A 20 kg servo motor stands upright on a round adapter that is too small for its screws, and something must join them. The adapter's top face is 170 mm across and has six M10 threads on a 150 mm circle. From its middle a 124 mm neck rises 39.8 mm; the motor centres itself in that neck, and its flange must sit 40 mm above the adapter's face. The motor's frame is 180 mm square, its corners on a 230 mm circle, with four M12 screws on a 200 mm circle at 45°. They reach 22 mm below the flange. Peak motor torque is about 24 N m, and the whole joint rides on a robot's carriage. We need 300 a year, for dry indoor use.

The neck centres the motor, so this plate only has to clamp and set the height. It can therefore clear the neck: the bore is 125 mm, which leaves 0.5 mm all round and avoids two fits fighting each other.

The thickness is the 40 mm between the two faces. The outline follows the motor's frame, 180 mm square with the corners cut to 230 mm, so nothing projects past the motor.

Six M10 screws go down into the adapter, with their heads sunk 11 mm so that the motor's flange lies flat over them. The motor's screws enter four M12 threads, 26 mm deep, in the corners outside the adapter. Their 22 mm of engagement is 1.8 diameters, which suits threads in aluminium.

I mill it from 6061-T6 plate on both sides, so that the faces are parallel. Steel would weigh nearly three times as much on a moving carriage.

The model, in build123d:

```python
"""Motor plate."""

from math import cos, radians, sin
from build123d import *

def ring(circle, count, first=0):
    """Points evenly spaced on a bolt circle."""
    turns = [radians(first + 360 * i / count) for i in range(count)]
    return [(circle / 2 * cos(a), circle / 2 * sin(a)) for a in turns]


PITCH = {3: 0.5, 4: 0.7, 5: 0.8, 6: 1, 8: 1.25, 10: 1.5, 12: 1.75, 16: 2, 24: 3}  # ISO 261 coarse
CLEAR = {3: 3.4, 4: 4.5, 5: 5.5, 6: 6.6, 8: 9, 10: 11, 12: 13.5, 16: 17.5}  # ISO 273 medium
COUNTERBORE = {8: (15, 9), 10: (18, 11)}  # DIN 974: diameter, depth
LEAD = 0.5  # lead-in chamfer on bores and spigots
SPOT_FACE = 2
BRACKET_Z = 2237
BASE_T = 25


class BigPlug:
    """Keyed M23 angle plug."""
    d, length, thread, engaged, neck, boot, reach = 30, 22, 23, 8, 12, 16, 24


class Servo180:
    """3 kW, 9.5 N m at 3000 rpm."""
    frame, corner, body, cap_d, cap_l, flange, flute = 180, 230, 241, 115, 52, 18, 15
    spigot, circle, screw, shaft, shaft_l, key, end_screw = 114.3, 200, 12, 35, 79, (10, 3), 8
    stator, ribs, power_z, encoder_z, plug = (160, 96), (), 205, 268, BigPlug


class Shoulder:
    """125N class: 1225 N m, tilting moment 3430 N m."""
    ratio, servo = 121, Servo180
    d, spigot, hub, pilot, above, flange, neck, face = 221, 186, 160, 60, 12, 25, 45, 65
    circle, screw, hub_circle, hub_screw, hub_count = 204, 10, 125, 12, 12
    z = BRACKET_Z + BASE_T - SPOT_FACE + flange
    motor_z, sleeve, stem, seal = 2415, 50, 30, (68, 8)
    adapter_z, adapter_d, adapter_top, cavity, plug_z = z, 170, 2375, 120, 2340
    zero = (88, 86)


SHOULDER_NECK_D = 124
MOTOR_PLATE_BORE, MOTOR_PLATE_SCREWS = SHOULDER_NECK_D + 1, ring(150, 6)


def facing(way, x_dir):
    """Makes a function that places a piece with its z along way."""
    return lambda x=0, y=0, z=0: Location(Plane((x, y, z), x_dir, way))


up, down = facing((0, 0, 1), (1, 0, 0)), facing((0, 0, -1), (1, 0, 0))


def on(z, points):
    return [(x, y, z) for x, y in points]


def drilled(places, d, depth=None):
    with Locations(*places):
        Hole(d / 2, depth)


def tapped(places, size, depth):
    """Blind threads: the tap drill goes three pitches deeper."""
    drilled(places, size, depth)
    drilled(places, size - PITCH[size], depth + 3 * PITCH[size])


def sunk(places, d, mouth, depth=None):
    with Locations(*places):
        CounterSinkHole(d / 2, mouth / 2, depth, 90)


def bored(places, d, depth=None):
    """Reamed or bored seats, with a lead-in."""
    sunk(places, d, d + 2 * LEAD, depth)


def counterbored(places, size, counterbore=None):
    d, depth = counterbore or COUNTERBORE[size]
    with Locations(*places):
        CounterBoreHole(CLEAR[size] / 2, d / 2, depth)


def motor_holes(servo):
    return ring(servo.circle, 4, 45)


MOTOR_PLATE_T = Shoulder.motor_z - Shoulder.adapter_top

with BuildPart() as part:
    with BuildSketch():
        Rectangle(Servo180.frame, Servo180.frame)
        Circle(Servo180.corner / 2, mode=Mode.INTERSECT)
    extrude(amount=MOTOR_PLATE_T)
    bored([down(), up(0, 0, MOTOR_PLATE_T)], MOTOR_PLATE_BORE)
    counterbored(on(MOTOR_PLATE_T, MOTOR_PLATE_SCREWS), 10)
    tapped(on(MOTOR_PLATE_T, motor_holes(Servo180)), Servo180.screw, 26)

result = part.part
```
